A push rod turns each rotor tube of a quadcopter through this part (4,000 a year), 46° each way, with up to 0.135 N m and 19 N in the rod; a hard landing with the rotors leaning can put 0.35 N m on it. The tube is phenolic laminate, 9.96 mm across, with a 2.03 mm hole in its top for a 2 mm dowel that must set the angle; the rod's ball takes an M2 screw 10 mm straight below the axis. Alongside, 3.1 mm from the middle of the dowel's hole, is a ball bearing, whose 11.6 mm inner ring the part must bear on without touching the outer ring. Two stop lugs stand 4 mm out of the bearing's housing, 9.7 mm to either side of the axis and from 5.5 to 11.3 mm below it. Plates lie 10.5 mm above and 11.5 mm below the axis, the lower one open from 14 mm on one side to 9 mm on the other, which is also the way in for tools.

The tube's laminate would crush under a set screw, so I grip it all round with a slit clamp and leave the angle to the dowel. If the clamp slipped, the dowel would see 350 / 5 = 70 N, or 22 MPa in shear. Its hole here is reamed to 1.98 mm, so the dowel presses in and cannot drop out.

I mill it from 6061-T6, 5 mm thick, with a 10 mm bore and a hub of 7.5 mm radius. A nose 11.4 mm across and 0.5 mm high touches the bearing's inner ring alone. The arm ends in a 2.5 mm radius round the M2 thread, and that round end meets the stop lugs.

The clamp's ear points to the side where the lower plate is open further. Its M2x8 screw, 7.6 mm from the axis, is turned from below, and its head lies in a round-ended pocket.

The model, in OpenSCAD:

```openscad
// Lever.

$fn = 96;

CRANK = 10;  // from the tube's axis to the screw of the rod's ball
M2 = 2;
M2_CLEAR = 2.2;
DOWEL_TIGHT = 1.98;
BEARING_BORE = 10;
LEVER_W = 5;
NOSE_D = 11.4;
NOSE_H = 0.5;
HUB_BORE = BEARING_BORE;
EDGE = 0.3;
LEVER_HUB_R = 7.5;
LEVER_END_R = 2.5;
LEVER_FILLET = 2;
PINCH_X = 7.6;
PINCH_END = 9.9;
PINCH_SEAT = 3.6;
PINCH_FOOT = 3.8;
PINCH_SLIT = 0.8;
PINCH_STEP = 5.6;
LEVER_POCKET = 6;
EAR_FILLET = 0.6;
eps = 0.01;

// What makes a hub a clamp: the slit toward -x, the pocket of the screw's head toward -y, and the screw's hole. The screw is tightened to 0.2 N m.
module pinch(width, seat, pocket) {
    translate([-2 * PINCH_END, -PINCH_SLIT / 2, -width])
        cube([2 * PINCH_END, PINCH_SLIT, 3 * width]);

    translate([-PINCH_END, -seat, width / 2])
        rotate([90, 0, 0])
            linear_extrude(LEVER_HUB_R)
                hull()
                    for (side = [-1, 1])
                        translate([side * (PINCH_END - PINCH_STEP - pocket / 2), 0])
                            circle(d = pocket);

    translate([-PINCH_X, -seat, width / 2])
        rotate([-90, 0, 0]) {
            translate([0, 0, -eps])
                cylinder(d = M2_CLEAR, h = seat + eps);
            cylinder(d = M2, h = 2 * LEVER_HUB_R);
        }
}

// The arm points to -y and the clamp's ear to -x; its screw is reached through the lower plate's window.
module lever_sketch() {
    offset(r = -LEVER_FILLET) offset(delta = LEVER_FILLET) {
        circle(LEVER_HUB_R);
        hull()
            for (y = [-CRANK / 2, -CRANK])
                translate([0, y])
                    circle(LEVER_END_R);
        offset(r = EAR_FILLET) offset(delta = -EAR_FILLET)
            translate([-PINCH_END, -PINCH_SEAT])
                square([PINCH_END, PINCH_FOOT + PINCH_SEAT]);
    }
}

module lever() {
    difference() {
        union() {
            linear_extrude(LEVER_W)
                lever_sketch();
            cylinder(d = NOSE_D, h = LEVER_W + NOSE_H);
        }

        translate([0, 0, -1])
            cylinder(d = HUB_BORE, h = LEVER_W + NOSE_H + 2);
        translate([0, 0, -eps])
            cylinder(r1 = HUB_BORE / 2 + EDGE + eps, r2 = HUB_BORE / 2, h = EDGE + eps);

        translate([0, -CRANK, -1])
            cylinder(d = M2, h = LEVER_W + 2);

        // the pin that clocks it to the tube
        translate([0, 0, LEVER_W / 2])
            rotate([-90, 0, 0])
                cylinder(d = DOWEL_TIGHT, h = LEVER_HUB_R + eps);

        pinch(LEVER_W, PINCH_SEAT, LEVER_POCKET);
    }
}

lever();
```
